Fitted to the rear axle of a toy car, this gear takes the drive from a motor that lies along the car and turns the axle at a sixth of its speed. The datum is where the axle crosses the vertical plane through the motor's axis: the pinion, with 6 teeth of module 0.5, a 20 degree pressure angle, a profile shift of 0.35 of the module and 4.25 mm over its tips, has its axis 1.9 mm higher and its teeth from 6.2 to 10 mm ahead, and the floor is 11.5 mm down. Two fixed cheeks, 8.75 mm apart and centred on that plane, guide the gear sideways; the axle is 2 mm wire with a 2.12 mm knurl over its middle 6 mm, the stalled motor gives 1 mN m, and 4,000 gears are needed a year.

The axes cross at right angles, so the teeth stand on the gear's face: 36 of them for 6 to 1. At 18.8 mm across, the gear clears the floor by 2.1 mm.

I mould it in acetal, which slides well on the cheeks and the pinion. The force is small: 1 mN m on a 1.5 mm radius is 0.67 N. Teeth 1 mm wide and 1.1 mm high are enough, on a 1.2 mm web.

The hub is 8.6 mm long, which leaves 0.15 mm between the cheeks. It places the tooth tips 1.2 to 1.35 mm from the pinion's axis, so 0.78 to 0.93 mm of tooth engages. As that axis passes 1.9 mm above the gear's centre, the tooth gaps lie along the pinion instead of pointing at the centre.

The 2.03 mm bore slides over the wire and grips only the knurl. Bore and teeth share one mould half, so they run true.

The part in build123d (millimetres):

```python
"""Crown gear. Axis z, teeth toward +z, their roots at z = 0.

On the car z runs along the axle, y is up and the pinion lies toward -x.
The brief's datum is at z = 2.375, with the hub midway between the cheeks.
"""

import math
from build123d import *

draft = 1  # moulded walls
lead_in = 0.3
root_r = 0.5  # inside corners of mouldings
tyre_d = 23
boss_d = 4.2
seat_d = 2.12
crown_bore = seat_d - 0.09  # slides along the plain wire, and grips only on that knurl
axle_drop = 7  # under the deck
motor_h = 10
bed_depth = motor_h + 0.1  # from the car's deck down to the motor's underside
fork_play = 0.15  # of the crown gear between the cheeks, and so of the rear axle
crown_teeth = 36
crown_d = 18.8
crown_rim, crown_web, crown_dish = 1, 1.2, 0.3
tooth_root_r = 0.12
crown_tooth_h, crown_tip_y = 1.1, 1.2  # the tips from the motor's axis, with the hub against the cheek that the teeth face
crown_gap_in, crown_gap_out = (1.2, 0.95), (1.37, 0.45)  # tooth gaps at tip and root, for 0.1 to 0.2 of backlash
crown_gap_skew = 0.1  # across the rim
crown_hub_l = 8.6
axle_z = tyre_d / 2
deck_z = axle_z + axle_drop
motor_z = deck_z - bed_depth + motor_h / 2
mesh_offset = motor_z - axle_z
crown_root_y = crown_tip_y + fork_play / 2 + crown_tooth_h
crown_hub_back = crown_hub_l / 2 - crown_root_y


def lean(height, angle):
    return height * math.tan(math.radians(angle))


def bore_section(d, z0, z1):
    """Half section of a press-fit bore with a lead-in at each mouth, from z1 down to z0."""
    r = d / 2
    return [(r + lead_in, z1), (r, z1 - lead_in), (r, z0 + lead_in), (r + lead_in, z0)]


def crown_gap():
    """One tooth gap. It lies along the pinion's axis, beside the gear's centre. Toward the rim it widens at the tips and narrows at the root."""
    inner, outer = (math.sqrt(r * r - mesh_offset ** 2) for r in (crown_d / 2 - crown_rim, crown_d / 2))
    with BuildPart() as gap:
        for along in (-0.3, 1.3):
            tip, root = (a + (b - a) * along for a, b in zip(crown_gap_in, crown_gap_out))
            top = root + (tip - root) * 1.2
            with BuildSketch(Plane.YZ.offset(-(inner + (outer - inner) * along))) as section:
                with Locations((mesh_offset + crown_gap_skew * (0.5 - along), 0)):
                    Polygon((-root / 2, 0), (root / 2, 0), (top / 2, 1.2 * crown_tooth_h), (-top / 2, 1.2 * crown_tooth_h), align=None)
                fillet(section.vertices().group_by(Axis.Y)[0], tooth_root_r)
        loft(ruled=True)
    return gap.part


rim, back = crown_d / 2, -crown_dish - crown_web
nose, gap = crown_hub_l - crown_hub_back, crown_gap()
with BuildPart() as gear:
    with BuildSketch(Plane.XZ) as section:
        Polygon(*bore_section(crown_bore, -crown_hub_back, nose), (boss_d / 2, -crown_hub_back),
                (boss_d / 2 + lean(back + crown_hub_back, draft), back), (rim, back), (rim, crown_tooth_h),
                (rim - crown_rim, crown_tooth_h), (rim - crown_rim, -crown_dish),
                (boss_d / 2 + lean(nose + crown_dish, draft), -crown_dish), (boss_d / 2, nose), align=None)
        fillet([v for v in section.vertices() if abs(v.Y + crown_dish) < 0.01 and v.X < rim / 2], root_r)
        fillet([v for v in section.vertices() if abs(v.Y - back) < 0.01 and v.X < rim / 2], root_r / 2)
        fillet([v for v in section.vertices() if abs(v.Y + crown_dish) < 0.01 and v.X > rim / 2], crown_dish - 0.05)
    revolve(axis=Axis.Z)
    with PolarLocations(0, crown_teeth):
        add(gap, mode=Mode.SUBTRACT)

result = gear.part
```
